Two masts behind a rover's body hold up a crossbar from which a rope tackle lifts the arm, each taking about 0.67 kN forward at the bar. From the body's underside, each stands against the rear wall, whose top edge is 233 mm up, on M5 bolts through front and back at 11.5 and 208 mm; the crossbar bolts to its rear with M5 at 425 mm, and M5 bolts across it at 354 and 382 mm hold a rope guide on the left face of the right mast and a button housing on the left face of the left one. The top may not pass 470 mm; two are needed a year.

The mast is a cantilever above the wall's top edge: 670 × 0.192 = 129 N m. A 25 × 25 × 2 mm box section in 6063-T6 sees about 100 MPa there, and some 120 MPa lower down, where the 208 mm bolt pierces the walls in tension and compression. That stays below its yield of roughly 200 MPa.

- It is sawn to 451 mm, which leaves 26 mm above the crossbar's bolt.
- Every bolt clamps a hollow section, so each hole is 5.5 mm with a 10.2 mm mouth in one wall for a crush sleeve.
- Each mouth opens on the face that a neighbour covers: front for the body, rear for the crossbar.
- The two cross bolts have their mouths on the left face. The rope guide covers them on one mast and the button housing on the other, so one drilling pattern serves both.

The model, in FreeCAD:

```python
"""Post. It lies along x, which runs up the mast; the body's underside is at x = 130, y points to the front and z to the left."""

import FreeCAD as App
import Part
from FreeCAD import Vector

CLEAR = {3: 3.4, 4: 4.5, 5: 5.5, 6: 6.6, 8: 9, 10: 11}  # ISO 273 medium
CRUSH_HOLE = 10.2
BODY_LOW = 130
BODY_TOP = 313
FLANGE_RIVET = 11.5
RAIL_H = 50
RAIL_Z = BODY_TOP + RAIL_H / 2
TUBE, TUBE_WALL = 25, 2  # the mast's box section
POST_TOP = 581
POST_BOLTS = (BODY_LOW + FLANGE_RIVET, RAIL_Z)
CROSSBAR_Z = 555
LEAD_Z = 498
LEAD_BOLTS = (-14, 14)
X, Y, Z = Vector(1, 0, 0), Vector(0, 1, 0), Vector(0, 0, 1)


def hole(at, along, d, depth):
    """A drilled hole, with 1 mm to spare at each end."""
    return Part.makeCylinder(d / 2, depth + 2, at - along, along)


def sleeved(x, axis, size, screw):
    """A bolt's hole through a box section. Its crush sleeve goes in through the wall towards axis, which the mating piece or a washer then covers."""
    at = X * x + axis * (size / 2)
    along = axis * -1
    return [hole(at, along, CLEAR[screw], size), hole(at, along, CRUSH_HOLE, TUBE_WALL)]


def box_section(size, wall, start, end):
    inner = size - 2 * wall
    outside = Part.makeBox(end - start, size, size, Vector(start, -size / 2, -size / 2))
    inside = Part.makeBox(end - start + 2, inner, inner, Vector(start - 1, -inner / 2, -inner / 2))
    return outside.cut(inside)


holes = []
for z in POST_BOLTS:
    holes += sleeved(z, Y, TUBE, 5)
holes += sleeved(CROSSBAR_Z, Y * -1, TUBE, 5)
for z in LEAD_BOLTS:
    holes += sleeved(LEAD_Z + z, Z, TUBE, 5)

tube = box_section(TUBE, TUBE_WALL, BODY_LOW, POST_TOP)
for h in holes:
    tube = tube.cut(h)

result = tube.removeSplitter()
Part.show(result)
```
